The towing module of a mobile robot stands on a frame with two steel rails. Each rail end must be tied to a post in the robot's deck, so that the whole module comes off with four bolts.

Datum: the post's axis at deck level.
- The post's top is a 20 mm round face at height 0, with an M10 thread. Its bolt has a 20 mm washer.
- The rail is a 25 × 25 × 3 mm tube lying on deck level. It ends 22 mm short of the post's axis.
- The rail's open end must be shut against dirt.
- Worst load per post, with the arm square to the robot: 400 N up or down.
- The module's hood covers the bolt. Once the hood is off, the bolt must be reachable from straight above with a hexagon key.

1,200 a year, for dry indoor use.

Shutting the rail and reaching the post are two faces at right angles, so one folded strip does both. It is 4 mm S235, 25 mm wide like the rail, laser cut and bent once.

The upright leg is 25 mm high and covers the tube's end; it is welded on round its edge, and at the bottom the weld fills the groove beside the rounded bend. The foot runs from there over the post and ends 15 mm beyond its axis, with 6 mm corner radii. With the hood off, nothing above it is in the key's way.

The load acts at the bolt, 20 mm from the middle of the upright: 400 N × 20 mm = 8 Nm. On 25 × 4 mm, with a section modulus of 67 mm³, that is 120 MPa, half of yield. In 3 mm it would be over 210 MPa.

The bend's inside radius is 4 mm and ends 14 mm from the bolt's axis, so the washer lies flat with 4 mm to spare. An 11 mm hole lets four posts and four tabs find each other.

The part in FreeCAD (millimetres):

```python
"""Frame tab."""

import math
import FreeCAD as App
import Part
from FreeCAD import Vector

POST_Y = 306
RAIL = 25
RAIL_Y = 284
TAB_T = 4

x, y = RAIL / 2, POST_Y - RAIL_Y

# The section of a sheet TAB_T thick; the bend has an inside radius of TAB_T.
bend_y, bend_z = -y + 2 * TAB_T, 2 * TAB_T
c = math.cos(math.radians(45))
p1 = Vector(-x, -y, RAIL)
p2 = Vector(-x, -y, bend_z)
p3 = Vector(-x, bend_y, 0)
p4 = Vector(-x, 15, 0)
p5 = Vector(-x, 15, TAB_T)
p6 = Vector(-x, bend_y, TAB_T)
p7 = Vector(-x, -y + TAB_T, bend_z)
p8 = Vector(-x, -y + TAB_T, RAIL)
outer = Vector(-x, bend_y - 2 * TAB_T * c, bend_z - 2 * TAB_T * c)
inner = Vector(-x, bend_y - TAB_T * c, bend_z - TAB_T * c)
section = Part.Wire([
    Part.LineSegment(p1, p2).toShape(),
    Part.Arc(p2, outer, p3).toShape(),
    Part.LineSegment(p3, p4).toShape(),
    Part.LineSegment(p4, p5).toShape(),
    Part.LineSegment(p5, p6).toShape(),
    Part.Arc(p6, inner, p7).toShape(),
    Part.LineSegment(p7, p8).toShape(),
    Part.LineSegment(p8, p1).toShape(),
])
part = Part.Face(section).extrude(Vector(2 * x, 0, 0))

# Round the two upright edges at the free end.
ends = [e for e in part.Edges
        if abs(e.CenterOfMass.y - 15) < 1e-4 and abs(abs(e.CenterOfMass.x) - x) < 1e-4]
part = part.makeFillet(6, ends)

part = part.cut(Part.makeCylinder(11 / 2, TAB_T))

result = part
Part.show(result)
```
